- Guides the small anvil that bends and breaks a nicked glass fibre.
- Datum, mm: axis of the screw it hangs on, and its own top face; x runs across the fibre.
- Hanging screw: 3 mm shoulder, which bears on the top face; M2 thread 2.5 long.
- Pocket in the clamp arm: x −2.4 to 12.6, 4.9 wide, corner radius 1.2. The slide moves up and down 1.7 in it.
- The fibre lies up to 4.9 from the axis; there the slide may turn aside by no more than 0.1.
- Spring, 3 outside, presses on the top at x 4 with up to 0.6 N.
- The anvil's flat top bears 2.7 below the datum. Its 1.95 peg comes up through the slide at x 4, and an M2 screw from below, at x 10, reaches 2.3 in.
- 20,000 a year, running dry.

The hanging screw does the guiding; this block joins it to the anvil and uses the pocket's walls to keep from turning. It is metal injection moulded in stainless 304 and then tapped, which gives the small shape without milling.

The block is 14.2 × 4.6 mm, with 1.2 mm corners like the pocket's. The width leaves 0.15 mm a side. The straight sides end 11 mm from the axis, so the block can turn by 0.15/11, which is 0.07 mm at the fibre. That is inside the 0.1 mm allowed.

Its 2.7 mm thickness holds the whole 2.5 mm thread of the hanging screw. Both M2 threads go right through. A 2.0 mm hole between them takes the anvil's peg. The sides have half a degree of draft, and the mould parts at the top face.

The model, in OpenSCAD:

```openscad
/*
Anvil slide, in the whole cleaver's coordinates: the brief's datum, the hanging screw's axis at the top face, is at x 33.8, y 0, z 32.4.
*/

$fn = 96;

ANVIL_X = [31.8, 46];
ANVIL_Y = 2.3;
ANVIL_TOP = 29.7;
ANVIL_SCREW_X = 43.8;
STEM_X = 33.8;
SLIDE_TOP = 32.4;
ANVIL_PEG_X = 37.8;

corner_r = 1.2;
taper = 0.5;
eps = 0.01;

// hangs on the stem, a shoulder screw that runs in the clamp arm's tower
module blank() {
    h = SLIDE_TOP - ANVIL_TOP;
    hull()
        for (x = [ANVIL_X[0] + corner_r, ANVIL_X[1] - corner_r],
             y = [-ANVIL_Y + corner_r, ANVIL_Y - corner_r])
            translate([x, y, ANVIL_TOP])
                cylinder(h = h, r1 = corner_r - h * tan(taper), r2 = corner_r);
}

module holes() {
    for (x = [STEM_X, ANVIL_PEG_X, ANVIL_SCREW_X])
        translate([x, 0, ANVIL_TOP - eps])
            cylinder(h = 3 + eps, d = 2);
}

difference() {
    blank();
    holes();
}
```
